A 260 x 85 mm block-tread tyre throws water and grit at the electric motor mounted ahead of it, and this guard stands between them. Take the rear face of the 20 mm slotted bar above the motor as datum, at the bar's mid-height; the guard fixes to that slot with M5. The tyre's axle is 224 mm behind and 130 below. The motor is 104 mm across, centred 58 ahead and 70 below, and its round back comes within 6 mm of the datum plane; its foot, screwed up under the bar, ends flush with that plane. Sideways, measured from the tyre's middle, a chain case begins 57 mm inboard and a frame rail 90 outboard. A shelf rail crosses 70 above. The sealed box on that shelf has its floor 98 above the datum, and reaches some 280 back, right over the tyre. The only loads are spray, small stones and shaking. Two per robot make 20 a year.

A flat plate would shield the motor's back but let spray pass over its top edge and fall on the motor from above. I bend the upper 62 mm back towards the tyre by 30 degrees. The flap ends 66 mm above the datum line, which leaves nearly 4 mm below the shelf rail. It reaches only 33 mm back, so most of the box's floor stays open to the tyre and relies on the box's own seals.

The upright part reaches 116 mm down, to within 6 mm of the underside of the motor's round body. Its width is 115 mm, set 12 mm outboard of the tyre's middle. That covers the whole 85 mm tread and stays 12 mm clear of the chain case.

It is 2 mm 5052, laser cut, with one bend of 2 mm inside radius, then anodised against road salt. This alloy takes so tight a bend well. Two 5.5 mm holes 80 mm apart go to nuts in the bar's slot, so a fitter can slide the guard sideways or take it off with one key.

The part in CadQuery (millimetres):

```python
"""Mudguard."""

import math
import cadquery as cq

CLEAR = {3: 3.4, 4: 4.5, 5: 5.5, 6: 6.6}
SHEET, BEND_R = 2, 2
GUARD_W = 115
GUARD_DOWN = 116
GUARD_UP = 12
GUARD_SLOPE = 62
GUARD_ANGLE = 30
GUARD_HOLES = 80


def sin(degrees):
    return math.sin(math.radians(degrees))


def cos(degrees):
    return math.cos(math.radians(degrees))


half = SHEET / 2
miter = half * math.tan(math.radians(GUARD_ANGLE / 2))
outer = (0, GUARD_UP + miter)
inner = (-SHEET, GUARD_UP - miter)

# The middle of the sheet at its upper end
end_x = -half - GUARD_SLOPE * sin(GUARD_ANGLE)
end_z = GUARD_UP + GUARD_SLOPE * cos(GUARD_ANGLE)
across_x, across_z = half * cos(GUARD_ANGLE), half * sin(GUARD_ANGLE)

guard = (
    cq.Workplane("XZ")
    .polyline([
        (0, -GUARD_DOWN),
        outer,
        (end_x + across_x, end_z + across_z),
        (end_x - across_x, end_z - across_z),
        inner,
        (-SHEET, -GUARD_DOWN),
    ])
    .close()
    .extrude(GUARD_W / 2, both=True)
)

# The bend
guard = (
    guard
    .edges(cq.selectors.NearestToPointSelector((outer[0], 0, outer[1])))
    .fillet(BEND_R + SHEET)
    .edges(cq.selectors.NearestToPointSelector((inner[0], 0, inner[1])))
    .fillet(BEND_R)
)

holes = (
    cq.Workplane("YZ")
    .rarray(GUARD_HOLES, 1, 2, 1)
    .circle(CLEAR[5] / 2)
    .extrude(-SHEET)
)

result = guard.cut(holes)
```
